- It joins a small DC motor to the gear case of a prosthetic hand and closes the case.
- Datum: the motor's front face, positive toward the gears.
- Motor: 22 mm body, pilot of 7 mm standing 1 mm out, three M2 threads 3.5 mm deep at 6 mm radius. Its shaft carries a pinion, 5.6 mm over the tips, that has to pass through.
- The case is a steel tube, 28.4 mm outside at this end, that begins at −0.8 mm. Its mouth can be cut to suit up to 3.5 mm.
- The gears begin at 3.6 mm. A loose gear ring of 24.46 mm has to come out through the mouth once the motor is off.
- Motor torque: 25 mN m at most.
- The workshop opens it with ordinary tools. 1,500 a year.

The gear ring has to leave through the same mouth, so whatever holds the motor must be larger than 24.46 mm. Screws through a rim would widen the case. A fine thread of M25 × 0.5 on the flange itself needs no more width, and with the case's thread bored to 24.5 mm the ring just passes. The flange is turned from aluminium 6061, which is ample for 25 mN m.

From the motor's face it is 3.5 mm thick, 0.1 mm short of the gears. Three countersunk M2 × 6 screws lie just below its front and reach about 2.6 mm into the motor. A 7 mm seat takes the pilot, and beyond it a 6.4 mm hole lets the pinion through.

Behind the face a 22.2 mm collar reaches 2 mm back over the motor. Its rim of 27 mm stops against the case's end and has two flats, 25 mm apart, for a spanner.

CAD program (CadQuery, mm):

```python
"""Motor flange."""

import cadquery as cq


def stepped(start, *steps, first=0.0, last=0.0):
    """A turned outline as (diameter, z), from steps (diameter, z of its end); first and last are the end chamfers, negative in a bore."""
    points = []
    for d, end in steps:
        points, start = [*points, (d, start), (d, end)], end
    (d0, z0), (d1, z1) = points[0], points[-1]
    head = [(d0 - 2 * first, z0), (d0, z0 + abs(first))] if first else points[:1]
    tail = [(d1, z1 - abs(last)), (d1 - 2 * last, z1)] if last else points[-1:]
    return [*head, *points[1:-1], *tail]


MOTOR_D = 22
MOTOR_SCREW_R = 6
FLANGE_T = 3.5
FLANGE_THREAD = (25, 0.5)
THREAD_RELIEF = 0.8
FLANGE_NECK = 0.3
FLANGE_FLATS = 25
CASE_D = 27
FLANGE_OUT = stepped(-2, (CASE_D, -THREAD_RELIEF), (FLANGE_THREAD[0] - 0.8, FLANGE_NECK), (FLANGE_THREAD[0], FLANGE_T), last=0.3)
FLANGE_BORE = stepped(-2, (MOTOR_D + 0.2, 0), (7, 1.3), (6.4, FLANGE_T), first=-0.3)


def section(outside, bore):
    """Half the section of a turned piece."""
    return cq.Workplane("XZ").polyline([(d / 2, z) for d, z in [*outside, *bore[::-1]]]).close()


# flats for a spanner
flats = (
    cq.Workplane("XY")
    .rarray(1, FLANGE_FLATS + 2, 1, 2)
    .rect(CASE_D, 2)
    .extrude(FLANGE_OUT[0][1])
)

result = (
    section(FLANGE_OUT, FLANGE_BORE)
    .revolve(360, (0, 0), (0, 1))
    .cut(flats)
    .faces(">Z")
    .workplane(origin=(0, 0, FLANGE_T))
    .polarArray(MOTOR_SCREW_R, 0, 360, 3)
    .cskHole(2 * 1.1, 2 * 2.35, 90, depth=FLANGE_T)
)
```
